Background: a robot vacuum cleaner of 2.1 kg drives on two wheels over smooth floors, short rugs and door strips up to 10 mm high. Design the tyre.

- Outside diameter 65 mm; the axle's height and the distance count depend on it.
- The rim is hard plastic, 18 mm wide and 52 mm across at its outer edge, with 0.6° of draft toward the inner one. It has six equally spaced keys, from its outer edge to 3 mm short of its inner edge. They are 2 mm wide and 1.2 mm high at the outer edge and taper by 1° a side, to 1.5 mm wide at their inner ends.
- The tyre goes on from the inner side, by hand, and must neither turn nor walk off the rim.
- It runs in a box that leaves it 20 mm of width and 67 mm of diameter.
- Load 7.5 N; driving torque 0.1 N m, with peaks of 0.3.
- It must not mark floors.
- The maker can't mould two materials in one shot.
- 400,000 a year.

Grip and quiet running ask for something soft, and a separate ring asks for something that stretches: TPE, injection moulded.

The bore is 25.4 mm in radius on a 26 mm rim, a stretch of 2.4%, which holds the tyre tight yet lets it go on by hand. Six grooves take the keys and carry the torque. They are open at the outer side and stop 3 mm short of the inner one, so the tyre comes to rest against the keys' ends and can't walk outward.

Smooth rubber may slip on the edge of a door strip, so the tread has cross ribs 2 mm high, 42 in each of two rows. One row is shifted by half a pitch, so a rib comes down every 2.4 mm and the wheel doesn't rumble. A narrow band runs between the rows. The mould parts there, and each half draws its own row straight out, with no slides. At 18 mm the tyre is as wide as the rim, with 1 mm to spare on each side of its box.

The tyre is moulded at 64 mm across, because the stretch pushes the tread out by about 0.5 mm all round. The rubber keeps its volume, so the foot of the ribs goes from 30 mm in radius to √(30² + 26² − 25.4²) = 30.5 mm. With the 2 mm ribs that makes 32.5 mm, or 65 mm across on the rim. Moulded at 65 mm, it would measure about 66 mm there, and the robot would go some 1.5% farther than it counts.

CAD program (build123d, mm):

```python
"""Tyre. Two staggered rows of cross ribs, with a band between them."""

from math import acos, radians, sin, sqrt, tan
from build123d import *

DRAFT = 0.6
TYRE_R = 32  # as moulded; it is 32.5 on the rim
TYRE_W = 18
RIM_R = 26
RIBS = 42
RIB_W = 2.2
RIB_H = 2


def slope(angle):
    return tan(radians(angle))


def outline(*corners):
    """A sketch through corners (x, y), or (x, y, radius) where one is rounded."""
    points, ends = [Vector(*c[:2]) for c in corners], []
    for k, corner in enumerate(corners):
        at, r = points[k], corner[2] if len(corner) > 2 else 0
        back, on = (points[k - 1] - at).normalized(), (points[(k + 1) % len(points)] - at).normalized()
        half = acos(max(-1, min(1, back.dot(on)))) / 2
        ends.append((at + back * r / tan(half), at + (back + on).normalized() * r * (1 / sin(half) - 1), at + on * r / tan(half)) if r else (at, None, at))
    edges = []
    for k, (start, middle, end) in enumerate(ends):
        if middle is not None:
            edges.append(Edge.make_three_point_arc(start, middle, end))
        if (ends[(k + 1) % len(ends)][0] - end).length > 1e-5:
            edges.append(Edge.make_line(end, ends[(k + 1) % len(ends)][0]))
    face = Face(Wire(edges))
    return face if face.normal_at().Z > 0 else -face


def symmetric(*right):
    """A sketch from the corners of its right half."""
    return outline(*right, *[(-c[0], *c[1:]) for c in reversed(right)])


def rect(x0, x1, y0, y1, r=0):
    return outline((x0, y0, r), (x1, y0, r), (x1, y1, r), (x0, y1, r))


def prism(sketch, z0, z1, draft=DRAFT):
    """The sketch, true to size at z0, extruded to z1 with its sides leaning in by the draft."""
    solid = Solid.extrude(Pos(0, 0, z0) * sketch, (0, 0, z1 - z0))
    sides = [face for face in solid.faces() if abs(face.normal_at().Z) < 0.5]
    return solid.draft(sides, Plane((0, 0, z0), z_dir=(0, 0, z1 - z0)), draft) if draft else solid


def turned(*corners, at=(0, 0), arc=360):
    """A profile of (radius, z) revolved about an upright axis; a part turn lies evenly about +y."""
    start = Rot(0, 0, 90 - arc / 2 if arc < 360 else 90)
    return Pos(*at) * start * Solid.revolve(Plane.XZ * outline(*corners), arc, Axis.Z)


def around(bearings, *solids):
    return [Rot(0, 0, -angle) * s for angle in bearings for s in solids]


def join(*solids):
    add(list(solids))


def cut(*solids):
    add(list(solids), mode=Mode.SUBTRACT)


def tyre_keys(gap):
    """Six ribs on the rim that turn the tyre."""
    return around(range(0, 360, 60), prism(rect(-1 - gap, 1 + gap, RIM_R - 1.4, RIM_R + 1.2 + gap), TYRE_W / 2, -TYRE_W / 2 + 3 - gap, 1))


half, root, bore = TYRE_W / 2, TYRE_R - RIB_H, RIM_R - 0.6  # it is stretched onto the rim
crest = sqrt(TYRE_R**2 - (RIB_W / 2) ** 2)
rib = symmetric((RIB_W / 2 + 0.3, root - 0.5), (RIB_W / 2, crest))
with BuildPart() as tyre:
    join(turned((bore, half), (root - 0.15, half), (root, 1), (TYRE_R - 0.4, 0.9), (TYRE_R - 0.35, 0), (TYRE_R - 0.4, -0.9), (root, -1), (root - 0.15, -half), (bore - TYRE_W * slope(DRAFT), -half)))
    join(*around([360 * k / RIBS for k in range(RIBS)], prism(rib, 0, half), Rot(0, 0, 180 / RIBS) * prism(rib, 0, -half)))
    cut(*tyre_keys(0.02))

result = tyre.part
```
